- A pinion on a micro servo's output, turning a camera through a larger gear.
- Datum: the end face of the servo's collar. Distances run outward.
- The servo's spline has 25 teeth, is 4.8 mm across and 3 mm long, and has an M3 thread in its end. The collar doesn't turn.
- The mating wheel has 36 teeth of module 0.6 at 20°. Its axis is 18 mm away, and its teeth lie from 1.2 to 6.2 mm.
- A fixed wall stands at 8 mm.
- Torque at the pinion: 0.2 N m, 0.53 N m at peak.
- It runs in oil and turns no more than 270°.
- 100 a year.

An 18 mm centre distance with 36 teeth of module 0.6 leaves 24 teeth for the pinion. At peak the tooth force is 0.53 / 0.0072 = 74 N. Over 5 mm of face that bends the teeth at about 73 MPa, which 316 bears. The blank is turned, broached for the spline and hobbed.

Room along the shaft is the harder part. The pinion is 5.8 mm wide and starts 0.4 mm off the collar, so it can't rub, and it covers the wheel's whole face. The spline reaches 2.6 mm into it. There a 1.2 mm web closes the hole, and an M3 screw clamps this web on the spline's end. The pinion is thus held by the servo's own thread and can't creep along the spline.

The screw's head sits in a 6.2 mm recess, 2 mm deep, and stays clear of the wall. A blind spline has to end somewhere for the broach, so a groove 0.5 mm long in front of the web takes the chips.

The model, in CadQuery:

```python
"""Tilt pinion. Its spline is blind and ends in a groove for the broach's chips.
z = 0 is its end face toward the servo, 0.4 mm off the collar; z runs outward."""

import math
import cadquery as cq

MODULE = 0.6
PINION_TEETH = 24
BACKLASH = 0.08
SPLINE_L = 3
SPLINE_PLAY = 0.03
PINION_W, PINION_GAP, PINION_WEB, PINION_HOLE, PINION_SEAT, PINION_RELIEF = 5.8, 0.4, 1.2, 3.2, 6.2, (5.2, 0.5)  # its screw clamps the web on the spline's end
SPLINE_DEPTH = SPLINE_L - PINION_GAP


def polar(r, angle):
    return r * math.cos(math.radians(angle)), r * math.sin(math.radians(angle))


def drilled(z, d, depth):
    return cq.Workplane("XY", origin=(0, 0, z)).circle(d / 2).extrude(depth)


def gear_outline(teeth, root_fillet=0):
    """Involute teeth of 20 degrees, one of them on +x."""
    pitch_r = MODULE * teeth / 2
    base, root, tip = pitch_r * math.cos(math.radians(20)), pitch_r - 1.25 * MODULE, pitch_r + MODULE

    def involute(r):
        a = math.acos(min(base / r, 1))
        return math.degrees(math.tan(a) - a)

    def half(r):
        return 90 / teeth - math.degrees(BACKLASH / 2 / pitch_r) + involute(pitch_r) - involute(r) + root_fillet * max(root + MODULE - r, 0)

    radii = [root + (tip - root) * k / 5 for k in range(6)]
    step = 360 / teeth
    wire = cq.Workplane("XY").moveTo(*polar(root, -half(root)))
    for k in range(teeth):
        a = step * k
        wire = (
            wire.spline([polar(r, a - half(r)) for r in radii[1:]], includeCurrent=True)
            .threePointArc(polar(tip, a), polar(tip, a + half(tip)))
            .spline([polar(r, a + half(r)) for r in radii[-2::-1]], includeCurrent=True)
            .threePointArc(polar(root, a + step / 2), polar(root, a + step - half(root)))
        )
    return wire.close()


def serration(play=0):
    """The 25-tooth, 4.8 mm spline of micro servos."""
    return [polar(2.4 - 0.25 * (k % 2) + play, 360 * k / 50) for k in range(50)]


pinion = (
    gear_outline(PINION_TEETH, 1.2)
    .extrude(PINION_W)
    .cut(cq.Workplane("XY").polyline(serration(SPLINE_PLAY)).close().extrude(SPLINE_DEPTH))
    .cut(drilled(SPLINE_DEPTH - PINION_RELIEF[1], *PINION_RELIEF))
    .cut(drilled(SPLINE_DEPTH, PINION_HOLE, PINION_WEB))
    .cut(drilled(SPLINE_DEPTH + PINION_WEB, PINION_SEAT, PINION_W))
)

result = pinion
```
